A solid rubber tyre, 370 outside and 120 wide, gets bonded to this part. The tyre's seat is 286 in diameter. At the outboard end the part joins a steel wheel disc, 310 across and 8 thick, which bolts to the hub. Take that disc's inner face as datum; the tyre starts there and runs 120 inboard.

Inside, leave room for a hub housing of 100 diameter with a flange of 150. The worst wheel load is 5.5 kN, and the motor puts up to 860 N m through the bond. The wheel runs in wet rubble inside a rubber track. Two per machine, 120 a year.

All this part has to do is hold a round, clean seat for the adhesive and pass the load to the disc. A plain ring does it: S355 tube, turned and cut to the tyre's 120 mm.

The outside is 285.9 mm, which leaves 0.1 mm on the diameter for the adhesive. The bond has plenty in hand. 860 N m at a radius of 143 mm is 6.0 kN, spread over π × 286 × 120 = 108,000 mm², or 0.06 MPa. The seat therefore needs no ribs or keys.

The bore is 270 mm, so the wall is 8 mm, the same as the disc it is welded to. That leaves far more room than the hub needs, and the weld can be laid from inside, away from the bonded face. A 1 mm chamfer on the outer edges leads the tyre on.

CAD program (CadQuery, mm):

```python
"""Rear rim."""

import cadquery as cq

LEAD_IN = 1
GLUE_PLAY = 0.1
TYRE_WIDTH = 120
REAR_RIM = 286
RIM_WALL = 8


def ring(bore, outside, length, edge=0.5):
    return (
        cq.Workplane("XY")
        .circle(outside / 2)
        .circle(bore / 2)
        .extrude(length)
        .faces("<Z or >Z")
        .edges()
        .chamfer(edge)
    )


diameter = REAR_RIM

result = ring(diameter - 2 * RIM_WALL, diameter - GLUE_PLAY, TYRE_WIDTH, LEAD_IN)
```
